- Job: the flat underside of a desk robot's boot. It holds the boot to the torso and bolts the figure to a deck.
- Datum: x forward and y sideways from the figure's axis; heights from the sole's joint with the boot.
- Boot: a hollow shell with an elliptic rim, 90 × 74 mm, centred at y = 50, with a 2 mm wall. About 10 mm of height is free inside, over the torso screws.
- Torso: two posts at x = ±15, y = 30 end 7.4 mm up, with pilot holes for 2.6 × 8 mm thread-forming screws driven from below. They are undone at each battery change, since the boot has to come off.
- Deck: a recess 2 mm deep and 90.4 × 74.4 mm at its floor. An M3 screw comes up at x = 0, y = 42.5 and reaches 6.2 mm above that floor. It is undone at each battery change.
- Load: a 30 N sideways pull, 208 mm above the recess's floor, lifts one deck screw with about 48 N.
- Quantity: 2,000 a year.

The deck screw is undone repeatedly, so its thread shouldn't be cut in plastic. A 9 mm boss takes a melted-in M3 insert, 6 mm long, in a hole 7.5 mm deep.

The 48 N arrives at that one boss, while the plate is only 2 mm thick. Six upright webs, 1.5 mm thick, run from the boss: two to the torso screws and four out toward the rim. They carry the pull without bending the plate.

The torso screws sit in cups that are open below, with a 2 mm roof 7 mm above the joint. The posts end 0.4 mm higher, so the screws close that gap and clamp the boot tight against the torso. Heads stay well inside the sole, which lies flat in its recess. These screws come out as often as the deck screw, but they form their own threads, which bear about ten refits if each screw is first turned back until it drops into its old thread.

A ring 1.5 mm high centres the boot's rim. All cups, holes and webs run upright, so the part is injection-moulded in ABS in a plain two-part mould.

CAD program (build123d, mm):

```python
"""Sole. Here z counts from the desk, so the joint with the boot lies at z = 94."""

import math
from build123d import *

DECK_Z = 94
WALL = 2
FOOT_Y, FOOT_RADII = 50, (45, 37, 35)
SCREW = 2.6
WELL_D = 5.6
FOOT_SCREWS, CUP_TOP, DECK_SCREW_Y, SOLE_RIBS = [(-15, 30), (15, 30)], 101, 42.5, [(-26, 72), (-9, 81), (9, 81), (26, 72)]
INSERT_L = 6
INSERT_BOSS = 9
DRAFT = 0.75
SOLE_Z = DECK_Z - WALL
SOLE_TOP = DECK_Z
Z = Vector(0, 0, 1)


def tan(degrees):
    return math.tan(math.radians(degrees))


def rod(at, way, d, length):
    return Solid.make_cylinder(d / 2, length, Plane(at, z_dir=way))


def boss(at, way, d, length, draft=DRAFT):
    """A round post that is d across at its start and widens by its draft."""
    return Solid.make_cone(d / 2, d / 2 + length * tan(draft), length, Plane(at, z_dir=way))


def rib(at, way, across, size, length, draft=DRAFT, corner=0):
    """A block of that size at its start, which widens by its draft; size[0] lies along `across`."""
    plane, ends = Plane(at, across, way), []
    for far in (0, length):
        grow = far * tan(draft)
        outline = Wire.make_rect(size[0] + 2 * grow, size[1] + 2 * grow)
        ends.append(plane.offset(far) * (outline.fillet_2d(corner + grow, outline.vertices()) if corner else outline))
    return Solid.make_loft(ends, ruled=True)


def web(start, end, foot, top):
    """An upright stiffening rib between two places (x, y)."""
    start, end = Vector(*start, top), Vector(*end, top)
    return rib((start + end) / 2, -Z, end - start, ((end - start).length, 1.5), top - foot)


a, b, _ = FOOT_RADII
with BuildPart() as sole:
    with BuildSketch(Plane.XY.offset(SOLE_Z)):
        with Locations((0, FOOT_Y)):
            Ellipse(a, b)
    extrude(amount=WALL)
    with BuildSketch(Plane.XY.offset(SOLE_TOP)):
        with Locations((0, FOOT_Y)):
            Ellipse(a - WALL - 0.2, b - WALL - 0.2)
            Ellipse(a - WALL - 1.8, b - WALL - 1.8, mode=Mode.SUBTRACT)
    extrude(amount=1.5)
    add([boss((x, y, CUP_TOP), -Z, WELL_D + 3, CUP_TOP - SOLE_TOP + 1) for x, y in FOOT_SCREWS])
    add(boss((0, DECK_SCREW_Y, CUP_TOP + 0.5), -Z, INSERT_BOSS, CUP_TOP - SOLE_TOP + 1.5))
    add([web((0, DECK_SCREW_Y), end, SOLE_TOP - 1, CUP_TOP - 0.5) for end in FOOT_SCREWS + SOLE_RIBS])
    add([boss((x, y, CUP_TOP - WALL), -Z, WELL_D, CUP_TOP - SOLE_Z) for x, y in FOOT_SCREWS], mode=Mode.SUBTRACT)
    add([rod((x, y, SOLE_Z), Z, SCREW + 0.3, 12) for x, y in FOOT_SCREWS] + [rod((0, DECK_SCREW_Y, SOLE_Z), Z, 4, INSERT_L + 1.5)], mode=Mode.SUBTRACT)

result = sole.part
```
